Five times a year we need the cutting disc for a 150 g combat robot, with a mass limit of 15 g. It lies flat under the nose and turns at 17,000 rpm, anticlockwise from above. From the spindle's axis, the hub offers a 9.97 mm spigot, 0.7 mm high, and two 2.5 mm pins that stand 1.3 mm proud, 9.5 mm to each side. A nut with a flat hexagon face, 13 mm across, clamps from below. The body's nose reaches 17.5 mm ahead of the axis, and the teeth must reach at least 10 mm further. For safe handling a 2.5 mm pin, upright at 27.4 mm radius, must fit between teeth. A snagged tooth takes 300 N, radially or along the rim. The whole robot weighs only 1.45 N, so imbalance matters.

At this speed an offset of 0.1 mm in a 13 g disc shakes with about 4 N, more than the robot weighs. The bore is therefore ground to 10 mm, true to the teeth, and it alone centres the blade. The pin holes are 2.7 mm, loose enough not to fight it.

Hard spring steel keeps its edge when a tooth snags. The blank is laser cut from hardened strip, which needs no later heat treatment that could warp it. At 0.8 mm thick and 57.5 mm across it weighs about 13.4 g and reaches 11 mm past the nose. The thickness also exceeds the spigot's 0.7 mm, so the nut clamps the blade and not the spigot.

Thirty teeth stand 6 mm apart at the tips, which leaves room for the lock pin. Their faces are radial and lead in the direction of turning. The backs are bevelled at 45 degrees down to a 0.3 mm land, and the gullets have a 0.8 mm radius against cracks.

The part in CadQuery (millimetres):

```python
"""Saw blade."""

import math
import cadquery as cq

BLADE_D = 57.5
BLADE_TEETH = 30
TOOTH_ROOT = 24.9
GULLET_R = 0.8
BLADE_T, BEVEL_LAND, BEVEL_ANGLE = 0.8, 0.3, 45
BLADE_BORE = 10
DRIVE_PIN_R = 9.5
DRIVE_PIN_CLEAR = 2.7


def polar(r, angle):
    return r * math.cos(math.radians(angle)), r * math.sin(math.radians(angle))


def both(x, y):
    return [(x, y), (x, -y)]


DRIVE_PINS = both(0, DRIVE_PIN_R)


def tooth_corners():
    """Each tooth's tip and the root at the foot of its radial face, anticlockwise."""
    return [(polar(BLADE_D / 2, 360 * k / BLADE_TEETH), polar(TOOTH_ROOT, 360 * k / BLADE_TEETH)) for k in range(BLADE_TEETH)]


def tooth_backs():
    """The bevelled back of each tooth, from the gullet to a little past the tip."""
    corners, backs = tooth_corners(), []
    for (_, root), (tip, _) in zip(corners, corners[1:] + corners[:1]):
        way = (cq.Vector(tip) - cq.Vector(root)).normalized()
        backs.append((cq.Vector(root) + way * 2 * GULLET_R, cq.Vector(tip) + way * 2 * GULLET_R))
    return backs


def at_root(edge):
    return math.hypot(edge.Center().x, edge.Center().y) < (TOOTH_ROOT + BLADE_D / 2) / 2


def toothed_disc():
    return (
        cq.Workplane("XY")
        .polyline([corner for tooth in tooth_corners() for corner in tooth])
        .close()
        .extrude(BLADE_T)
        .edges("|Z")
        .filter(at_root)
        .fillet(GULLET_R)
    )


def blade_blank(bore=BLADE_BORE):
    """The toothed outline, with the bore and the holes for the two drive pins."""
    return (
        toothed_disc()
        .faces(">Z")
        .workplane(origin=(0, 0, 0))
        .hole(bore)
        .pushPoints(DRIVE_PINS)
        .hole(DRIVE_PIN_CLEAR)
    )


rise = BLADE_T - BEVEL_LAND
run = rise / math.tan(math.radians(BEVEL_ANGLE))
blade = blade_blank()
for start, end in tooth_backs():
    way = end - start
    bevel = (
        cq.Workplane(cq.Plane(origin=start, xDir=cq.Vector(0, 0, 1).cross(way), normal=way))
        .polyline([(-run / 2, BEVEL_LAND - rise / 2), (2 * run, BLADE_T + rise), (-run / 2, BLADE_T + rise)])
        .close()
        .extrude(way.Length)
    )
    blade = blade.cut(bevel)

result = blade
```
